- The movable half of an adjustable V-belt pulley on a 1,100 rpm motor. Moving it along the axis changes the driven speed.
- Datum: the belt's mid-plane at the delivered setting; outward is away from the motor.
- Fixed half: a 17° cone to 97 diameter, ending 0.75 inward of the datum. It carries a barrel threaded M28 x 1.5, ending 28 outward, with two flats 25 apart from 9 outward to its end.
- Belt: 13 wide at its back, which runs on 93 diameter at this setting.
- Travel: one turn inward, until the halves meet, and four turns outward. It must lock at every half turn with a hand tool.
- Load: half of the motor's 3.8 N·m passes through this half.
- Sheltered outdoor air; 600 a year.

The belt needs a matching 17° cone, and the barrel's thread already gives the movement. I cast the flange in iron, then turn cone and M28 × 1.5 thread in one chucking so that the groove stays true as it opens.

The cone starts at 27.7 mm radius, 0.75 mm from the mid-plane, and runs out to the 97 mm rim. With the other half it leaves a 1.5 mm gap, one turn of thread. Half a turn changes the belt's running diameter by about 2.5 mm.

A 48 mm boss extends outward to 23 mm. It makes the thread 22 mm long, which steadies the flange against tilting, and gives room for an M6 set screw at 17 mm. The screw meets a flat at every half turn and stays on it over the whole travel, from 15.5 to 23 mm. It also carries the flange's share of the torque.

The outer face has a shallow cast recess. The flange is painted.

The model, in CadQuery:

```python
"""Sheave flange."""

from math import radians, tan
import cadquery as cq

SET_D = 6
EDGE = 1  # chamfer of turned pieces
BELT_W = 13
FLANK = tan(radians(17))
FAN_HUB_D = 50
SHEAVE_D, SHEAVE_W, RIDE_D = 97, 24, 93  # motor sheave, and the belt's back on it
BARREL_D = 28
BARREL_PITCH = 1.5
OPEN_TURNS = 1  # the flange as set, from shut, where the belt is level with its rim
GAP = OPEN_TURNS * BARREL_PITCH
BOSS_D, BOSS_END, BOSS_SCREW, RECESS_R, RECESS = 48, 23, 17, (27, 36), 2.5
CONE_R, CONE_Z = RIDE_D / 2 - (BELT_W - GAP) / 2 / FLANK, BELT_W / 2 + (SHEAVE_D - RIDE_D) / 2 * FLANK


def turned(profile):
    """Revolves (r, z) points about the Z axis."""
    return cq.Workplane("XZ").polyline(profile).close().revolve(360, (0, 0, 0), (0, 1, 0))


def set_screw_hole(z):
    return cq.Workplane("XZ", origin=(0, 0, z)).circle(SET_D / 2).extrude(FAN_HUB_D / 2)


def sheave_half(hub_d, end):
    """(r, z) of one half of the motor sheave, from the gap between the halves to the end of its hub."""
    r, side, hub = SHEAVE_D / 2, SHEAVE_W / 2, hub_d / 2
    return [(0, GAP / 2), (CONE_R, GAP / 2), (r, CONE_Z), (r, side - EDGE), (r - EDGE, side), (hub, side), (hub, end - EDGE), (hub - EDGE, end), (0, end)]


def recess():
    """(r, z) of the hollow that is cast in the flange's face."""
    inner, outer = RECESS_R
    return [(inner, SHEAVE_W / 2), (inner + RECESS, SHEAVE_W / 2 - RECESS), (outer - RECESS, SHEAVE_W / 2 - RECESS), (outer, SHEAVE_W / 2)]


flange = (
    turned(sheave_half(BOSS_D, BOSS_END))
    .cut(turned(recess()))
    .faces(">Z")
    .workplane(origin=(0, 0, 0))
    .hole(BARREL_D)
    .cut(set_screw_hole(BOSS_SCREW))
)

result = flange
```
